In a laminator's end housing a bearing block slides up and down beside a steel side plate, and one of these parts guides it on each side; 1,600 a year. The block is 89 mm wide and 51 mm high, with an upright groove 12 mm wide in each side. The grooves' floors are 76 mm apart, and their centre is 26.15 mm from the plate's face. From a datum on the block's centreline, the block's middle travels from 15 mm below to 8.7 mm above. The plate has M6 threads 52 mm to each side of the centreline, 25 mm above and below the datum. The block must slide freely by hand but not rock. It sees up to 60 N of pull across the grooves, and a twist of 3 N m about the upright axis when the adjusting screw is wrung. Grease is allowed.

The loads are small: 3 N m across 76 mm is about 40 N on each groove. What matters is a straight tongue at the right distance from the plate. I machine it from one piece of bright S235 flat, 25 x 32 mm, sawn to 100 mm and blackened. A separate spacer and strip would add their errors together.

One rebate, 20.3 mm deep from the plate side, leaves a tongue 11.7 mm thick. That gives 0.15 mm of play on each face in the 12 mm groove, and 0.15 mm at its floor. The rebate's wall stays 1 mm off the block's side, so only the tongue touches.

The block's height plus its travel comes to 75 mm, so a 100 mm guide keeps it fully engaged at both ends. Two 6.6 mm holes, 50 mm apart, pass through the full 32 mm beside the rebate. Their clearance lets each guide be set to its block before the screws are tightened.

The model, in CadQuery:

```python
"""Guide. Its tongue runs in a groove, or way, of the bearing block.

The origin is on the plate's face, level with the datum and 52 mm to the side of the block's centreline:
x points away from the block, y up and z away from the plate.
"""

import cadquery as cq

CLEAR = {4: 4.5, 6: 6.6, 8: 9}  # clearance holes
HOUSING_W = 65
PLATE_T = 6.35
SCREW_U = HOUSING_W / 2
BLOCK_W = 89
WAY_SPAN = 76
WAY_W = 12
WAY_PLAY = 0.15  # a side
GUIDE_W = 25
GUIDE_L = 100
GUIDE_Y = 52
GUIDE_PITCH = 50
GUIDE_T, GUIDE_EDGE = SCREW_U - PLATE_T + WAY_W / 2 - WAY_PLAY, WAY_SPAN / 2 + WAY_PLAY - GUIDE_Y
REBATE_EDGE, REBATE_DEPTH = BLOCK_W / 2 + 1 - GUIDE_Y, GUIDE_T - WAY_W + 2 * WAY_PLAY

edge = cq.Workplane("XY", origin=(GUIDE_EDGE, 0, 0))
rebate = edge.box(REBATE_EDGE - GUIDE_EDGE, GUIDE_L, REBATE_DEPTH, centered=(False, True, False))

result = (
    edge.box(GUIDE_W, GUIDE_L, GUIDE_T, centered=(False, True, False))
    .cut(rebate)
    .faces(">Z")
    .workplane(origin=(0, 0, 0))
    .rarray(1, GUIDE_PITCH, 1, 2)
    .hole(CLEAR[6])
)
```
